Eighty roof-end sheets a year are needed for a substation whose roof falls 2.5 degrees from ridge to eave. Each covers the strip from the middle of the last rafter to 20 mm beyond the end wall, 1110 mm in all; between the rafter's flange and the gable's flange 900 mm is unsupported. Up the slope it runs from the eave beam's outer face to within 15 mm of the ridge line, 2630 mm. A ridge cap overlaps its top and takes one 4.8 mm blind rivet, 2475 mm up from the beam's face and 235 mm in from the outer end. Snow is 1.5 kN/m², and rain must not run back onto the wall.

Rain and snow set this sheet. It is 2 mm S235, laser cut, folded once and painted with the frame it is welded to.

With both long edges held, snow bends it most at those edges: 0.0015 x 900² / 12 = 101 N·mm per mm, and 101 / 0.667 = 152 MPa, under the 235 MPa yield. Sheet of 1.5 mm would reach 270 MPa by the same sum.

At the eave the sheet reaches 20 mm past the beam and turns down, ending 25 mm below the roof's underside, so water drips clear of the wall. That fold also stiffens the free edge. The ridge end stays flat because the cap covers it. One 5 mm hole, cut with the outline, takes the cap's rivet.

CAD program (build123d, mm):

```python
"""Right verge sheet, drawn level. x runs down the slope to the eave beam's outer face at 0; y = 0 is the middle of the sheet's width, with the outer end at -555; z = 0 is the roof's underside."""

from math import atan2, cos, radians, tan
from build123d import *

WIDTH = 2640
LENGTH = 7300
PITCH = 2.5
RIVET_HOLE = 5
ROOF_T, ROOF_RUN, OVERHANG, DRIP = 2, 2630, 20, 25
ROOF_RIB_Y = [480, 1440, 2560]
LIFT_L = 200
EAVE_PAD = (110, 60)
RIDGE_PAD = (80, 35)
EAVE_PAD_X, RIDGE_PAD_X, PAD_PLAY = WIDTH - 65, 65, 0.3
CAP_YS = [s * (LENGTH / 2 + OVERHANG) / 2 for s in (-1, 1)]
CAP_RIVET_RUN, CAP_RIVETS, CAP_RIVET_PITCH = 2475, 3, 1600  # up the slope from the eave; in each edge of a length; apart along the ridge
PLANES = {"X": (Plane.YZ, 1), "Y": (Plane.XZ, -1), "Z": (Plane.XY, 1)}  # a sketch's axes: y z, x z, x y
CUT = Mode.SUBTRACT
FAR = 8000
ORIGIN = [(0, 0)]


def pair(apart, middle=0):
    return [middle - apart / 2, middle + apart / 2]


def rects(w, h, at=ORIGIN, r=0):
    with BuildSketch() as s:
        with Locations(*at):
            RectangleRounded(w, h, r) if r else Rectangle(w, h)
    return s.sketch


def circles(d, at=ORIGIN):
    with BuildSketch() as s:
        with Locations(*at):
            Circle(d / 2)
    return s.sketch


def fold(points, t, r=None):
    """Section of a strip of thickness t, bent along the middle line through points with inside radius r, or with one for each bend."""
    radii = [inside + t / 2 for inside in (r if isinstance(r, list) else [r or t] * len(points))]
    p = [Vector(*q) for q in points]
    ways = [(b - a).normalized() for a, b in zip(p, p[1:])]
    lefts = [Vector(-w.Y, w.X) for w in ways]
    with BuildSketch() as s:
        with BuildLine():
            for side in (t / 2, -t / 2):
                here = p[0] + lefts[0] * side
                for corner, radius, a, b, m, n in zip(p[1:], radii, ways, ways[1:], lefts, lefts[1:]):
                    angle = atan2(a.cross(b).Z, a.dot(b))
                    back, inward = radius * tan(abs(angle) / 2), radius if angle > 0 else -radius
                    centre = corner - a * back + m * inward
                    start, crown, end = (centre + v * (side - inward) for v in (m, (m + n).normalized(), n))
                    Line(here, start)
                    ThreePointArc(start, crown, end)
                    here = end
                Line(here, p[-1] + lefts[-1] * side)
            for k in (0, -1):
                Line(p[k] + lefts[k] * t / 2, p[k] - lefts[k] * t / 2)
        make_face()
    return s.sketch


def prism(axis, sketch, start, end, mode=Mode.ADD):
    """Extrudes a sketch along an axis of the part that is being built."""
    plane, sign = PLANES[axis]
    extrude(plane.offset(sign * start) * sketch, amount=end - start, dir=plane.z_dir * sign, mode=mode)


def holes(axis, d, at=ORIGIN, start=-FAR, end=FAR):
    if at:
        prism(axis, circles(d, at), start, end, CUT)


def cap_rivets(middles=CAP_YS):
    return [y + (k - (CAP_RIVETS - 1) / 2) * CAP_RIVET_PITCH for y in middles for k in range(CAP_RIVETS)]


y0 = -LENGTH / 2 - OVERHANG
y1 = -ROOF_RIB_Y[2]
pads = False

edge, middle = OVERHANG - ROOF_T / 2, (y0 + y1) / 2
with BuildPart() as p:
    prism("Y", fold([(-ROOF_RUN, ROOF_T / 2), (edge, ROOF_T / 2), (edge, -DRIP)], ROOF_T), *pair(y1 - y0))
    holes("Z", RIVET_HOLE, [(-CAP_RIVET_RUN, y - middle) for y in cap_rivets() if y0 < y < y1])
    if pads:
        for x, (w, _) in ((EAVE_PAD_X, EAVE_PAD), (RIDGE_PAD_X, RIDGE_PAD)):
            prism("Z", rects(w + PAD_PLAY, LIFT_L + PAD_PLAY, [((x - WIDTH) / cos(radians(PITCH)), 0)]), 0, ROOF_T, CUT)

result = p.part
```
